This is the lower half of a multirotor arm's shell. Datum: x outward from the hub seam, z up from the joint with the upper half. At the seam it matches a stub 47 mm wide and 37 mm deep with 14 mm corners, and a 3 mm root plate closes it.

A Ø26 mm carbon tube runs from x = 0.5 to 285.5 mm. It crosses z = 0 at x = 12.5 mm, rises 1° outward and carries the bending. Two Ø3 mm leads and a Ø1.6 mm signal lead pass beside it. The rotor's axis is at x = 330 mm. Its mounting plate rests at z = 10 mm, with four tapped M3 holes at radius 29 mm on the diagonals. It brings 30 N upward and 0.6 N m.

Beneath it lies a controller, 55 × 24 × 8 mm, with its base at z = −8 mm and two lugs 15.5 mm either side. It needs cooling air. Rain must drain before the root. 480 a year; two-plate mould.

At 480 a year a mould pays, and glass-filled nylon is stiff enough for a fairing. Everything draws along z, so the mould needs no slides.

The wall is 0.9 mm along the tube and grows to 1.1 mm at the pod. Cradles at x = 80, 170 and 255 mm bed the tube. They are only 16 mm wide, so the leads pass on both sides. Beyond them, three low ribs hold a bed of adhesive, and a wall closes the tube's end against spray.

Four posts carry the rotor. Wells from below leave 2.5 mm floors with 4.6 mm holes for metal sleeves, which take the screws' clamping force instead of the nylon. Ribs tie the posts to each other and to the pod's wall. Two small bosses take the controller's screws.

Five Ø8 mm vents cool the pod and drain the bays that they open into. The four corner bays, between the posts and the pod's wall, have no vent, and behind ribs that rise to z = 0 each would hold about 1 cm³ of rain. So each has a Ø4 mm hole through its floor, on the diagonal at radius 37.5 mm from the rotor's axis. Water in the arm leaves through a Ø5 mm hole at x = 55 mm, just before a weir. A 2 mm ledge locates the root plate.

The part in CadQuery (millimetres):

```python
"""Arm lower."""

import math
import cadquery as cq

MOTOR_R = 600
SEAM_R = 270  # the arms come off here
BOND = 0.1  # glue line
HUB_TOP, HUB_BOTTOM = 25, -51
ROOT_W, ROOT_TOP, ROOT_BOTTOM, EDGE_R = 47, 20, -37, 14
DRAFT = 3
RIB_T = 3
ARM_L = MOTOR_R - SEAM_R
ARM_WALL = 1.1
FAIRING_WALL = 0.9  # along the spar; it grows to the pod's wall over the neck
ARM_ROWS = [  # x, width, bottom, top, lower corner radius, upper corner radius
    (0, ROOT_W, ROOT_BOTTOM, ROOT_TOP, EDGE_R, EDGE_R), (40, 44.5, -34, ROOT_TOP, 14, 14), (130, 40, -25, 19, 13, 13),
    (230, 35, -14, 19, 11, 11), (268, 33, -10, 19.5, 9, 10), (287, 40, -10, ROOT_TOP, 8, 8), (303, 61, -11, ROOT_TOP, 8, 6)]
POD_D, POD_BOTTOM, POD_EDGE = 84, -12, 7
MOULD_DRAFT, RIB_DRAFT = 1, 0.5
ARM_RIB_T, LEDGE_H = 0.9, 2  # the root plate lies against a ledge
SPAR_D = 26
SPAR_L = 285
SPAR_RISE = 1
CRADLE_X, CRADLE_W, CRADLE_FOOT_R = (80, 170, 255), 16, 0.5  # ribs hold the shell on the spar; in the lower half the leads pass on both sides
NECK_RIB_Y = (-4, 0, 4)  # beyond the last cradle the spar is bedded in adhesive on three low ribs of roof and floor
SPAR_STOP_W = 23  # its end is bonded to a wall, which keeps the pod's spray out of the bore
SADDLE_Z, POD_RIB_TOP = -8, 7  # ribs tie the motor's posts to each other and to the pod's wall
ESC_SIZE, ESC_LUG, ESC_LUG_Y = (55, 24, 8), (6, 1), 15.5  # screwed down in the pod's draught; comes out through its mouth
ESC_TOP = SADDLE_Z + ESC_SIZE[2]
ESC_LUG_Z = ESC_TOP - ESC_LUG[1]
BOSS_D, BOSS_PILOT = 5.5, 2.4
WELL_FLOOR = 2.5
ARM_WELL_WALL = 1.2
POST_WELL = 7.4
LIMITER_HOLE = 4.6  # each sleeve's knurl holds it in its post, flush with the post's top
POST_R, POST_TOP, POD_VENT = 29, 10, 8
CORNER_DRAIN_R, CORNER_DRAIN_D = 37.5, 4  # between the posts and the pod's wall
DRAIN_X, DRAIN_D, WEIR_X, WEIR_Z = 55, 5, 50, -27  # water that runs down the arm leaves before a weir and the root plate
SPIGOT_OUT = 25
SPAR_X = 0.5


def tan(angle):
    return math.tan(math.radians(angle))


def polar(r, angle):
    return r * math.cos(math.radians(angle)), r * math.sin(math.radians(angle))


def circle_of(r, count, start=0):
    return [polar(r, start + 360 * k / count) for k in range(count)]


def even(rows, count):
    """Rows at even steps, on curves that pass through the given ones and never overshoot them."""
    steps = [b[0] - a[0] for a, b in zip(rows, rows[1:])]
    rates = [[(v - u) / h for u, v in zip(a, b)] for a, b, h in zip(rows, rows[1:], steps)]
    slopes = [rates[0], *([2 * p * q / (p + q) if p * q > 0 else 0 for p, q in zip(a, b)] for a, b in zip(rates, rates[1:])), rates[-1]]
    out = []
    for i in range(count):
        x = rows[0][0] + i * sum(steps) / (count - 1)
        k = max(j for j in range(len(steps)) if rows[j][0] <= x)
        t, h = (x - rows[k][0]) / steps[k], steps[k]
        out.append([(1 + 2 * t) * (1 - t) ** 2 * a + t * (1 - t) ** 2 * h * p + t * t * (3 - 2 * t) * b + t * t * (t - 1) * h * q
                    for a, b, p, q in zip(rows[k], rows[k + 1], slopes[k], slopes[k + 1])])
    return out


def arm_section(width, bottom, radius):
    """The lower half of an arm's section: as wide as given at the parting, drafted, with two round corners."""
    crown = width / 2 - abs(bottom) * tan(DRAFT)
    points = [(width / 2, 0), (crown, bottom), (-crown, bottom), (-width / 2, 0), (width / 2, 0)]
    sketch = cq.Sketch().polygon(points).vertices("<Y").fillet(radius).reset()
    return sketch.faces().val().outerWire()


def drafted(places, d, z0, z1, angle):
    """Bosses or core pins along z that are d across at z0 and grow toward z1."""
    grown = d / 2 + abs(z1 - z0) * tan(angle)
    pin = (
        cq.Workplane("XZ")
        .polyline([(0, z0), (d / 2, z0), (grown, z1), (0, z1)]).close()
        .revolve(360, (0, 0, 0), (0, 1, 0))
        .val()
    )
    return cq.Workplane("XY").pushPoints(places).eachpoint(lambda place: pin.moved(place))


def inner_section(width, bottom, top, radius, inset):
    """The whole section of an arm, this far in from the skin."""
    half, low, high = width / 2 - inset, bottom + inset, top - inset
    floor, roof = half - abs(low) * tan(DRAFT), half - high * tan(DRAFT)
    points = [(half, 0), (roof, high), (-roof, high), (-half, 0), (-floor, low), (floor, low), (half, 0)]
    return cq.Sketch().polygon(points).vertices("<Y or >Y").fillet(radius - inset).reset()


def pod_body(wall):
    r, height = POD_D / 2 - wall, POD_BOTTOM + wall
    return (
        cq.Workplane("XZ", origin=(ARM_L, 0, 0))
        .polyline([(0, 0), (r, 0), (r - abs(height) * tan(MOULD_DRAFT), height), (0, height)]).close()
        .revolve(360, (0, 0, 0), (0, 1, 0))
        .faces("<Z").edges().fillet(POD_EDGE - wall)
    )


def arm_wall(x):
    """The shell's thickness at x."""
    share = (x - CRADLE_X[-1]) / (SPAR_X + SPAR_L - CRADLE_X[-1])
    return FAIRING_WALL + (ARM_WALL - FAIRING_WALL) * min(max(share, 0), 1)


def arm_body(wall=0):
    """The arm with its pod, below the parting; wall, as at the pod, gives the room inside."""
    rows = even(ARM_ROWS, 28)
    sections = []
    for before, (x, width, bottom, _, radius, _), after in zip(rows[:1] + rows, rows, rows[1:] + rows[-1:]):
        flare = min(math.hypot(1, (after[1] - before[1]) / (after[0] - before[0]) / 2), 1.25)
        inset = wall * arm_wall(x) / ARM_WALL
        section = arm_section(width - 2 * inset * flare, bottom + inset, radius - inset)
        plane = cq.Plane(origin=(x - (x == 0), 0, 0), xDir=(0, 1, 0), normal=(1, 0, 0))
        sections.append(section.moved(cq.Location(plane)))
    root_face = cq.Plane(origin=(0, 0, 0), xDir=(0, 1, 0), normal=(1, 0, tan(RIB_DRAFT)))
    return (
        cq.Workplane(obj=cq.Solid.makeLoft(sections))
        .union(pod_body(wall))
        .cut(cq.Workplane(root_face).rect(200, 200).extrude(-10))
    )


def arm_inside(x, inset):
    """The arm's section at x, this far in from its wall."""
    _, width, bottom, top, radius, _ = min(even(ARM_ROWS, ARM_ROWS[-1][0] + 1), key=lambda row: abs(row[0] - x))
    return inner_section(width, bottom, top, radius, arm_wall(x) + inset)


def rib(start, end, z, far, crest=ARM_RIB_T):
    """A drafted rib between two places, from its crest at z to its foot at far."""
    a, b = cq.Vector(*start), cq.Vector(*end)
    foot = crest / 2 + abs(far - z) * tan(RIB_DRAFT)
    along = (b - a).normalized()
    return (
        cq.Workplane(cq.Plane(origin=a, xDir=cq.Vector(-along.y, along.x, 0), normal=along))
        .polyline([(-crest / 2, z), (crest / 2, z), (foot, far), (-foot, far)]).close()
        .extrude((b - a).Length)
    )


POST_AT = [(ARM_L + x, y) for x, y in circle_of(POST_R, 4, 45)]
ESC_SCREW_AT = [(ARM_L, side * ESC_LUG_Y) for side in (1, -1)]
VENT_AT = [(ARM_L + x, y) for x, y in ((0, 0), *circle_of(POST_R + 1, 4))]  # they also drain their own bays, but not the four at the corners
CORNER_DRAIN_AT = [(ARM_L + x, y) for x, y in circle_of(CORNER_DRAIN_R, 4, 45)]
LEDGE_X = RIB_T + ARM_RIB_T
SPAR_STOP_X = SPAR_X + SPAR_L + SPAR_D / 2 * tan(SPAR_RISE) + BOND + ARM_RIB_T / 2
SPAR = cq.Plane(origin=(SPIGOT_OUT / 2, 0, 0), xDir=(0, 1, 0), normal=(1, 0, tan(SPAR_RISE)))  # z runs outward along the spar


def spar_room():
    """The spar with its glue line, and its drafted way into the lower half."""
    r = SPAR_D / 2 + BOND
    y, z = polar(r, -DRAFT)
    mouth = y + r * tan(DRAFT)
    return (
        cq.Workplane(SPAR).workplane(offset=SPAR_X - SPIGOT_OUT / 2)
        .moveTo(y, z)
        .threePointArc((0, -r), (-y, z))
        .lineTo(-mouth, z + r)
        .lineTo(mouth, z + r)
        .close()
        .extrude(ARM_L)
    )


def cross_rib(x, width, far):
    """A drafted rib across the lower half, rounded at its foot."""
    part = rib((x, -width / 2), (x, width / 2), 0, far, ARM_RIB_T + 2 * CRADLE_FOOT_R)
    for s in (1, -1):
        flank = cq.Plane(origin=(x + s * ARM_RIB_T / 2, 0, 0), xDir=(0, 1, 0), normal=(1, 0, s * tan(RIB_DRAFT)))
        room = (
            cq.Workplane(flank)
            .placeSketch(arm_inside(x + s, -BOND / 2))
            .extrude(s * RIB_T)
            .faces("<X" if s > 0 else ">X").edges().fillet(CRADLE_FOOT_R)
        )
        part = part.cut(room)
    return part


def arm_ribs():
    """What stands inside: the root plate's ledge, the spar's cradles, bed and stop, bosses, and the motor's posts with their ribs."""
    far, floor = -(HUB_TOP - HUB_BOTTOM) / 2, POD_BOTTOM + ARM_WALL / 2
    post, reach = POST_AT[0][1], POD_D / 2
    ledge_room = (
        cq.Workplane("YZ", origin=(LEDGE_X, 0, 0))
        .placeSketch(arm_inside(LEDGE_X, LEDGE_H))
        .extrude(RIB_T, both=True)
    )
    part = rib((LEDGE_X, -ROOT_W), (LEDGE_X, ROOT_W), 0, far).cut(ledge_room)
    for x in CRADLE_X:
        part = part.union(cross_rib(x, CRADLE_W, far))
    for y in NECK_RIB_Y:
        part = part.union(rib((CRADLE_X[-1], y), (SPAR_STOP_X, y), 0, far))
    part = part.cut(spar_room())
    part = part.union(cross_rib(SPAR_STOP_X, SPAR_STOP_W, far))
    part = part.union(rib((WEIR_X, -ROOT_W), (WEIR_X, ROOT_W), WEIR_Z, far))
    for s in (1, -1):
        part = part.union(rib((ARM_L - reach - post, s * post), (ARM_L + reach, s * post), 0, far))
        part = part.union(rib((ARM_L + s * post, -reach), (ARM_L + s * post, reach), SADDLE_Z, far))
        for t in (1, -1):
            part = part.union(rib((ARM_L + s * post, t * post), (ARM_L + s * post, t * reach), 0, far))
    part = part.intersect(arm_body(ARM_WALL / 2))
    part = part.union(drafted(POST_AT, POST_WELL + 2 * ARM_WELL_WALL, POST_TOP, floor, MOULD_DRAFT))
    part = part.union(drafted(ESC_SCREW_AT, BOSS_D, ESC_LUG_Z, floor, RIB_DRAFT))
    for s in (1, -1):
        part = part.union(rib((ARM_L - post, s * post), (ARM_L + post, s * post), POD_RIB_TOP, floor))
    return part


part = arm_body().cut(arm_body(ARM_WALL)).union(arm_ribs())

# Openings that are formed from the inside: screw holes, the pod's vents, and the drains of arm and pod.
limiter_holes = (
    cq.Workplane("XY", origin=(0, 0, POST_TOP))
    .pushPoints(POST_AT)
    .circle(LIMITER_HOLE / 2)
    .extrude(-WELL_FLOOR)
)
part = (
    part
    .cut(drafted([(DRAIN_X, 0)], DRAIN_D, ROOT_BOTTOM, 0, MOULD_DRAFT))
    .cut(drafted(VENT_AT, POD_VENT, POD_BOTTOM, POD_BOTTOM + ARM_WALL + 1, MOULD_DRAFT))
    .cut(limiter_holes)
    .cut(drafted(ESC_SCREW_AT, BOSS_PILOT, POD_BOTTOM + 1.5 * ARM_WALL, ESC_LUG_Z, RIB_DRAFT))
    # as tall as the pod's rounded edge, which they pierce
    .cut(drafted(CORNER_DRAIN_AT, CORNER_DRAIN_D, POD_BOTTOM, POD_BOTTOM + POD_EDGE, MOULD_DRAFT))
)

# Openings that are formed from the outside: screw wells.
part = part.cut(drafted(POST_AT, POST_WELL, POST_TOP - WELL_FLOOR, POD_BOTTOM - 1, MOULD_DRAFT))

result = part
```
